A hollow steel ball, 230 mm outside with a 0.5 mm wall, is the float of a tank valve. It needs a fixing point for its rod. Take the boss's outer face as datum, 116 mm from the ball's centre.

The rod is 8 mm thick. It enters by 17 mm: a 10 mm long 1:6 cone, large end at the face, then a 7 mm M6 tail. The hole in the shell will be cut to suit your piece, which can go in from the inside before the ball is closed.

The ball pushes across the rod with up to 55 N at its centre. That is 6.4 Nm at your face, and the thin shell must not yield. No water may get in through the fixing. Keep it light, since its weight costs lift. Water up to 80 °C; 10,000 a year.

The shell is the weak side of this joint: 6.4 Nm on a small collar would bend a 0.5 mm wall locally. So the boss spreads the moment through a 48 mm pad, curved to lie against the inside of the ball. The pad thins to 1.5 mm at its rim, which softens the step in stiffness and allows spot welds there.

A 19 mm collar passes through the shell with 0.1 mm of gap all round and stands 1.5 mm proud, ready for a seal weld. The socket is blind: drilled 20 mm deep in a 23 mm boss, so the rod's thread opens no path into the ball. Behind the pad the stem narrows to 13 mm to save weight.

Investment casting in 304 gives the curved pad without machining and welds to the shell. Only the collar and the tapered, tapped socket are cut.

The part in CadQuery (millimetres):

```python
"""Float boss."""

import math
import cadquery as cq

CAST_FILLET = 0.8
ROD_D = 8
TAPER = 1 / 6
TAIL_D = 6
SOCKET_CONE, SOCKET_CORE, SOCKET_TAP, SOCKET_DRILL = 11, 5, 18.5, 20  # depths and tap drill of the rod's socket
FLOAT_D = 230
FLOAT_T = 0.5
BOSS_D, BOSS_T, BOSS_MOUTH = 19, 1.5, 1
STEM_D = 13
BOSS_L = 23
PAD_D, PAD_RIM = 48, 1.5  # spreads the rod's moment over the thin shell, which would yield round a bare collar
BOSS_Z = math.sqrt((FLOAT_D / 2) ** 2 - (BOSS_D / 2) ** 2) + BOSS_T  # the boss's face, from the float's centre


def cone(bottom, top, height):
    """A cone from z = 0 down, by its radii."""
    return (
        cq.Workplane("XZ")
        .polyline([(0, 0), (top, 0), (bottom, -height), (0, -height)])
        .close()
        .revolve(360, (0, 0), (0, 1))
    )


def rod_socket():
    """The cone that seats the rod, from z = 0 down, and the tapped hole behind it. The cone is deeper than the rod's, for draw."""
    return (
        cone((ROD_D - TAPER * SOCKET_CONE) / 2, ROD_D / 2, SOCKET_CONE)
        .union(cq.Workplane("XY").circle(TAIL_D / 2).extrude(-SOCKET_TAP))
        .union(cq.Workplane("XY").circle(SOCKET_CORE / 2).extrude(-SOCKET_DRILL))
    )


inside = FLOAT_D / 2 - FLOAT_T
back = BOSS_Z - math.sqrt(inside**2 - (PAD_D / 2) ** 2) + PAD_RIM


def on_shell(x):
    """The point of the shell's inside at x from the axis."""
    return (x, math.sqrt(inside**2 - x**2) - BOSS_Z)


boss = (
    cq.Workplane("XZ")
    .lineTo(BOSS_D / 2, 0)
    .lineTo(*on_shell(BOSS_D / 2))
    .threePointArc(on_shell((BOSS_D + PAD_D) / 4), on_shell(PAD_D / 2))  # the pad lies against the inside of the shell
    .lineTo(PAD_D / 2, -back)
    .lineTo(STEM_D / 2, -back)
    .lineTo(STEM_D / 2, -BOSS_L)
    .lineTo(0, -BOSS_L)
    .close()
    .revolve(360, (0, 0), (0, 1))
)
boss = boss.edges("%CIRCLE").filter(lambda e: abs(e.radius() - STEM_D / 2) < 0.1).fillet(2 * CAST_FILLET)
boss = boss.faces(">Z").edges().fillet(CAST_FILLET)
boss = boss.cut(cone(ROD_D / 2 - BOSS_MOUTH, ROD_D / 2 + BOSS_MOUTH, 2 * BOSS_MOUTH))

result = boss.cut(rod_socket())
```
